The moving end of a small cable chain has to ride up and down with a vertical slide, beside it.

Measure from the middle of the slide's front face, at the height of its two M3 threads, which lie at x = ±12. The face is 30 mm wide. The chain's end is 30 mm wide, centred at x = -54, with two M3 screws 22 mm apart in a level row, 2 mm above the slide's threads. Its mounting face must be 5 mm ahead of the slide's.

There is a mirrored slide on the other side of the machine. Its chain may hang up to 5 mm higher or lower, if this saves a second part. The slide can accelerate at 74 m/s², and the chain weighs 95 g, so allow 7 N up and down. 50 a year, indoors.

Both mounting faces are parallel and 5 mm apart, so a flat piece of 5 mm plate does the job without a bend. It is cut by laser from aluminium 6061, and the holes are made in a jig.

The plate is 85 mm long, from 1 mm past the slide's far edge to the chain's outer edge, and 18 mm high. The load acts along that height, where the plate is stiff: 7 N at 42 mm from the nearer screw gives 294 N mm, on a section modulus of 5 x 18² / 6 = 270 mm³, or about 1 MPa.

Two countersunk M3 screws hold it to the slide and end flush. The chain's screws go into M3 threads in the plate. These threads sit 2 mm off the line of the slide's screws. Turned end for end, the same plate serves the mirrored slide, and its chain then hangs 4 mm lower.

The model, in CadQuery:

```python
"""Chain tab."""

import cadquery as cq

CLEAR_D = {2: 2.2, 2.5: 2.9, 3: 3.4, 4: 4.5, 5: 5.5, 6: 6.6, 8: 9}
CSINK = 2.24  # ISO 10642: head over thread diameter
Z_SLIDE_W = 30
Z_FRONT_SCREWS = 24
Z_CHAIN = dict(w=30, t=15, span=140, channel=(14, 9), screws=22, end=6)
Z_CHAIN_X = 54
Z_CHAIN_OFF = 2
TAB_T = 5
TAB_H = 18


def make_chain_tab():
    """Takes the chain's moving end. z = 0 bears on the slide's front face, and y points up. It is turned end for end on the mirrored slide, whose chain then hangs 4 mm lower."""
    right = Z_SLIDE_W / 2 + 1
    length = Z_CHAIN_X + Z_CHAIN["w"] / 2 + right
    return (
        cq.Workplane("XY")
        .center(right - length / 2, Z_CHAIN_OFF)
        .rect(length, TAB_H)
        .extrude(TAB_T)
        .edges("|Z")
        .fillet(1)
        .faces(">Z")
        .workplane(origin=(0, 0, 0))
        .rarray(Z_FRONT_SCREWS, 1, 2, 1)
        .cskHole(CLEAR_D[3], CSINK * 3, 90)
        .faces(">Z")
        .workplane(origin=(-Z_CHAIN_X, Z_CHAIN_OFF, 0))
        .rarray(Z_CHAIN["screws"], 1, 2, 1)
        .hole(3)
    )


result = make_chain_tab()
```
